- Stiffens the 2 mm steel side wall of a robot where a wheel's bearing housing is bolted on, and locates that housing.
- Datum: the axle's centre on the wall's inner face.
- Housing: spigot 49.95 h8, passing through the wall from outside; 82 mm flange, seated on the wall's outer face; four M6 screws on a 62 mm circle at 45°, put in from inside.
- Wall: flat for 41 mm above and below the axle, then it bends. The end wall's inner face is 82 mm away along the body.
- Loads: 1.6 kN of chain pull along the wall, 42 mm inboard of it, and 64 N m of drive torque reacted through the four screws.
- The chain needs the axles parallel, though the body is welded.
- 400 a year; inside a sealed, painted body.

A 2 mm wall is too thin to locate a spigot, so the doubler adds 6 mm of S235. The chain pull then bears on 50 × 6 mm, which is 1,600/300 = 5 MPa. Its 42 mm lever also tilts the housing with 67 N m, which the plate spreads over the wall.

It is a flat laser-cut plate, 100 x 78 mm with 6 mm corners. The height fits the 82 mm flat of the wall with 2 mm to spare above and below. The floor and the top flange then stand only 4 mm from the plate's edges, too close for a torch, so the weld runs down the two ends. Two 2 mm fillets, 66 mm long between the corners, have 2 × 66 × 1.4 = 185 mm² of throat, and the chain pull puts 9 MPa in them. Its tilt and the drive torque, held across the plate's 100 mm, load each weld with another 670 N and 640 N, or 7 MPa apiece. Even added outright, that is 23 MPa, which is little for S235. The length spreads the load along the wall and stays well short of the end wall.

Welding moves the wall, so the 50 H8 bore and the four 6.6 mm screw holes are finished in the welded body. A plate cut to those sizes would leave nothing to bore, so the laser cuts the bore at 48 mm, 1 mm short all round, and leaves the screw holes out. The program draws the plate as cut, and the welded body's drawing has to give the finished bore and holes. Finishing them last puts the axles in their places, which holes cut beforehand couldn't promise. It doesn't make them parallel: with 0.05 mm of play or more in 6 mm of bore, the spigot can tilt by 0.05/6, or half a degree. The housing's flange sets the axle's direction, so the wall's outer face under it must be skimmed square to the bore, in the same setting as the bores and by no more than 0.5 mm. A wall that needs more is straightened first. The screw holes leave 2.7 mm of metal to the bore. That is enough here, since the spigot fills the bore and the screws clamp the plate.

The part in CadQuery (millimetres):

```python
"""Doubler."""

import cadquery as cq

doubler_l, doubler_h, doubler_t = 100, 78, 6
cut_bore_d = 48  # bored to 50 H8 in the welded body, where the four screw holes are drilled too

result = (
    cq.Workplane("XY")
    .rect(doubler_l, doubler_h)
    .extrude(doubler_t)
    .edges("|Z")
    .fillet(6)
    .faces(">Z")
    .workplane(origin=(0, 0, doubler_t))
    .hole(cut_bore_d)
)
```
